- Closes the circuit-board end of a small robot servo and carries the free-turning side of the joint.
- Datum: output axis, z = 0 at mid-case; x to the tail. This end looks toward −z.
- Middle case: joint at z = −14.6, outline x −10 to 30, y ±10, corners 3, wall 1.2.
- Case screws, 1.6 mm with heads 3.04 across and 1.33 high, enter from outside at (−7, ±7) and (23.5, ±7.4).
- Circuit board: 0.8 thick, underside at z = −15.4, to be supported. A socket under it, 12 wide and 8.3 deep, faces +y at x = 9.4, with its mouth at y = 9.5. The board's tab, x −2.6 to 16.4, reaches y = 9.8.
- Idler disc: bore 4.8, from z = −18.3 to −20.4, kept on by a 2 mm screw. Load: 50 N sideways, from the robot's weight and the next joint's stall.
- Attached parts seat at z = −18: 2 mm screws at (27, ±7), pegs 2.5 × 1.4 at (18, ±7).
- 42,000 a year.

Only 3.4 mm deep, this lid still has to act as an axle. Glass-filled nylon, PA6-GF30, is stiff enough for that and wears well against a slow metal idler, so journal and lid are moulded in one.

The journal is 4.6 mm across and stands 2.6 mm out, slightly longer than the idler's bore, so its screw can be tight while the idler turns. With 50 N at 1.4 mm, the root bends to about 70 / 9.4 = 7 MPa.

Inside, the journal continues as a post up to the board. With a small rib near the tail it supports the board from below. Four spigots, 0.8 mm high, fit into the corners of the middle case and locate the lid.

The case screws' heads sink into wells 1.5 mm deep, so the outer face stays flat for attached parts. That face also has two screw pilots and two tight peg holes. A notch in the side lets the socket and the board's tab out.

CAD program (FreeCAD, mm):

```python
"""Base cover."""

import math
import FreeCAD as App
import Part
from FreeCAD import Vector

CASE_W, CASE_TAIL, CASE_R, CASE_Z, CASE_WALL = 10, 30, 3, 18, 1.2  # half width, tail, corner, half height, wall
CASE = [(-CASE_W, -CASE_W, CASE_R), (CASE_TAIL, -CASE_W, CASE_R), (CASE_TAIL, CASE_W, CASE_R), (-CASE_W, CASE_W, CASE_R)]
MOUNT_X = 27
MOUNT_Y = 7
MOUNTS = [(MOUNT_X, -MOUNT_Y), (MOUNT_X, MOUNT_Y)]
NOSE_SCREWS, TAIL_SCREWS, CASE_SEAT = [(-7, -7), (-7, 7)], [(23.5, -7.4), (23.5, 7.4)], -16.5
STAGES = [(0.25, 13, 59), (0.3, 12, 48), (0.3, 11, 49), (0.35, 13, 42)]  # module, pinion, wheel: 261 to 1
PIN_X = STAGES[3][0] * (STAGES[3][1] + STAGES[3][2]) / 2
MOTOR_X = PIN_X + STAGES[0][0] * (STAGES[0][1] + STAGES[0][2]) / 2
SPLIT_Z = -14.6
AXLE_D = 4.6
AXLE_Z = -20.6
LEAD_IN = 0.5
SOCKET_X = (4.4, 9.4)
SOCKET_Y = 9.5
SOCKET = (12, 8.3, 2)
PEGS = [(18, -7), (18, 7)]
PEG_D = 2.5
PEG_L = 1.4
PEG_PRESS = 0.05
SERVO_BOARD_T = 0.8
BOARD_TAB = (SOCKET_X[0] - 7, SOCKET_X[1] + 7)  # it carries the sockets out to the case's face
PILOT = 1.6
DRAFT = 0.6
Z = Vector(0, 0, 1)


def oblong(x0, x1, y0, y1, r=0):
    return [(x0, y0, r), (x1, y0, r), (x1, y1, r), (x0, y1, r)]


def outline(points, z, inset=0.0):
    """A closed wire at height z through corners (x, y, radius), moved inward by inset."""
    spots = [Vector(x, y, z) for x, y, r in points]
    sense = math.copysign(1, sum(a.cross(b).z for a, b in zip(spots, spots[1:] + spots[:1])))
    corners = []
    for k, p in enumerate(points):
        a = (spots[k] - spots[k - 1]).normalize()
        b = (spots[(k + 1) % len(spots)] - spots[k]).normalize()
        turn = math.atan2(a.cross(b).z, a.dot(b))
        left = Z.cross(a + b).normalize()
        at = spots[k] + left * (sense * inset / math.cos(turn / 2))
        r = max(p[2] - inset * sense * math.copysign(1, turn), 0.2) if p[2] else 0
        run, sag = r * abs(math.tan(turn / 2)), math.copysign(r / math.cos(turn / 2) - r, turn)
        corners.append((at - a * run, at + left * sag, at + b * run))
    edges = []
    for (start, middle, end), following in zip(corners, corners[1:] + corners[:1]):
        if (end - start).Length > 1e-6:
            edges.append(Part.Arc(start, middle, end).toShape())
        if (following[0] - end).Length > 1e-6:
            edges.append(Part.LineSegment(end, following[0]).toShape())
    return Part.Wire(edges)


def prism(points, start, end, inset=0.0, draft=0.0):
    """The outline swept along Z; with draft it narrows toward its end."""
    foot = outline(points, start, inset)
    if not draft:
        return Part.Face(foot).extrude(Z * (end - start))
    top = outline(points, end, inset + abs(end - start) * math.tan(math.radians(draft)))
    return Part.makeLoft([foot, top], True, True)


def slab(x0, x1, y0, y1, z0, z1):
    return Part.makeBox(x1 - x0, y1 - y0, z1 - z0, Vector(x0, y0, z0))


def rod(at, d, start, end, draft=0.0):
    """A pin of diameter d at its start, along Z; with draft it narrows toward its end."""
    foot, way, length = Vector(at[0], at[1], start), Z * math.copysign(1, end - start), abs(end - start)
    if draft:
        return Part.makeCone(d / 2, d / 2 - length * math.tan(math.radians(draft)), length, foot, way)
    return Part.makeCylinder(d / 2, length, foot, way)


def case_form(start, end, t=0.0):
    """A cover of the case, open at start and drafted from there; its outer edge is chamfered, so that attached parts slide on."""
    form = prism(CASE, start, end - math.copysign(t, end - start), inset=t, draft=DRAFT)
    if t > LEAD_IN:
        return form
    bottom = min(form.Faces, key=lambda f: f.CenterOfMass.z)
    return form.makeChamfer(LEAD_IN - t / 2, bottom.Edges)


def socket_notch():
    """In the base cover, for the board's tab and the socket below it."""
    (wide, deep, _), (start, end) = SOCKET, BOARD_TAB
    tab = prism(oblong(start - 0.2, end + 0.2, CASE_W - 2, CASE_W + 2), SPLIT_Z, SPLIT_Z - SERVO_BOARD_T - 0.1)
    return [tab, prism(oblong(SOCKET_X[1] - wide / 2 - 0.4, SOCKET_X[1] + wide / 2 + 0.4, SOCKET_Y - deep - 0.2, CASE_W + 2, 0.5), SPLIT_Z, -CASE_Z - 1, draft=1)]


def peg_holes(way):
    return [rod(at, PEG_D - PEG_PRESS, way * CASE_Z, way * (CASE_Z - PEG_L - 0.2)) for at in PEGS]


journal = True

floor, inside = CASE_WALL - CASE_Z, case_form(SPLIT_Z, -CASE_Z, CASE_WALL / 2)
cover = case_form(SPLIT_Z, -CASE_Z)
cover = cover.cut(case_form(SPLIT_Z, -CASE_Z, CASE_WALL))
cover = cover.fuse([rod(at, 4.6, SPLIT_Z, floor).common(inside) for at in NOSE_SCREWS]).removeSplitter()
cover = cover.fuse([prism(oblong(TAIL_SCREWS[0][0] - 2.4, CASE_TAIL + 1, s * (MOUNT_Y - 2.1), s * 12, 1.5), SPLIT_Z, floor).common(inside) for s in (-1, 1)]).removeSplitter()
cover = cover.fuse([rod(at, 3.5, SPLIT_Z, SPLIT_Z + 0.8, draft=5) for at in MOUNTS + NOSE_SCREWS]).removeSplitter()  # they locate it in the middle case
cover = cover.fuse([rod(at, PEG_D + 1.8, floor, PEG_L + 1.1 - CASE_Z).common(inside) for at in PEGS]).removeSplitter()
cover = cover.fuse([rod((0, 0), AXLE_D, floor, SPLIT_Z - SERVO_BOARD_T), slab(MOTOR_X - 0.5, MOTOR_X + 0.5, -2, 2, floor, SPLIT_Z - SERVO_BOARD_T)]).removeSplitter()  # the board lies on them
if journal:
    cover = cover.fuse(rod((0, 0), AXLE_D, AXLE_Z, -CASE_Z)).removeSplitter()
    cover = cover.cut(rod((0, 0), PILOT + 0.05, AXLE_Z, SPLIT_Z, draft=DRAFT))
else:
    cover = cover.cut(rod((0, 0), 2.35, floor, SPLIT_Z))
cover = cover.cut([rod(at, 3.2, -CASE_Z, CASE_SEAT) for at in NOSE_SCREWS + TAIL_SCREWS] + [rod(at, 1.8, -CASE_Z, 0) for at in NOSE_SCREWS + TAIL_SCREWS])
cover = cover.cut([rod(at, PILOT + 0.05, -CASE_Z, -12, draft=DRAFT) for at in MOUNTS] + peg_holes(-1) + socket_notch())

result = cover.removeSplitter()
Part.show(result)
```
